Two toothed pulleys in a robot's wrist each lack a guide on their outer side, and a 15 mm belt would walk off. At 400 robots a year that makes 800 of this part. Each pulley has a recess in its end, 22 mm in diameter and 4.5 deep; its floor is the datum. The shaft ends 1 mm below that floor, with an M5 thread for a button-head screw (head 9.5 mm across, 2.75 high), which must also hold the pulley on. The belt's back runs at 40.5 mm diameter. A fixed cover lies 7.35 mm above the datum, and pulley and screw turn at up to 4,500 rpm.

One turned piece does two jobs: belt guide and end washer. It is a mild steel cup with a thin flange.

The cup's 21.9 mm spigot drops into the recess with 0.1 mm of play across the diameter and seats on the floor. It must seat there and nowhere else, or the screw wouldn't clamp the pulley, so the flange stays 0.25 mm above the pulley's end.

The flange is 44 mm in diameter, 1.75 mm higher than the belt's back all round, and 1 mm thick. The cup's floor is 3 mm thick, so that the screw doesn't dish it across the gap over the shaft's end. An 11 mm counterbore takes the screw's head flush.

Overall height is 5.75 mm, which leaves 1.6 mm to the cover. Seat, spigot and the flange's belt side are turned in one chucking, so the flange runs true.

The part in CadQuery (millimetres):

```python
"""Pulley rim."""

import cadquery as cq

SPIGOT_PLAY = 0.1
CLEARANCE = {3: 3.4, 4: 4.5, 5: 5.5, 6: 6.6, 8: 9, 10: 11, 12: 13.5}
BELT_WIDTH = 15

PULLEY_NECK = 2.5
PULLEY_RECESS = 22
PULLEY_RIM_D = 44
BELT_PLAY = 0.5
RIM_THICK, RIM_SEAT, RIM_FLOOR, RIM_POCKET, RIM_GAP = 1, 15, 3, 11, 0.25
PULLEY_RIM = PULLEY_NECK + RIM_THICK
PULLEY_LENGTH = PULLEY_RIM + BELT_WIDTH + 2 * BELT_PLAY
RIM_LENGTH = PULLEY_LENGTH + RIM_GAP + RIM_THICK - RIM_SEAT
EDGE = 0.4

spigot = (
    cq.Workplane("XY")
    .circle((PULLEY_RECESS - SPIGOT_PLAY) / 2)
    .extrude(RIM_LENGTH - RIM_THICK)
    .faces("<Z")
    .edges()
    .chamfer(EDGE)
)

rim = (
    cq.Workplane("XY", origin=(0, 0, RIM_LENGTH - RIM_THICK))
    .circle(PULLEY_RIM_D / 2)
    .extrude(RIM_THICK)
    .edges("%CIRCLE")
    .chamfer(EDGE)
)

# screw hole and counterbore
result = (
    spigot.union(rim)
    .faces(">Z")
    .workplane(origin=(0, 0, RIM_LENGTH))
    .cboreHole(CLEARANCE[5], RIM_POCKET, RIM_LENGTH - RIM_FLOOR)
)
```
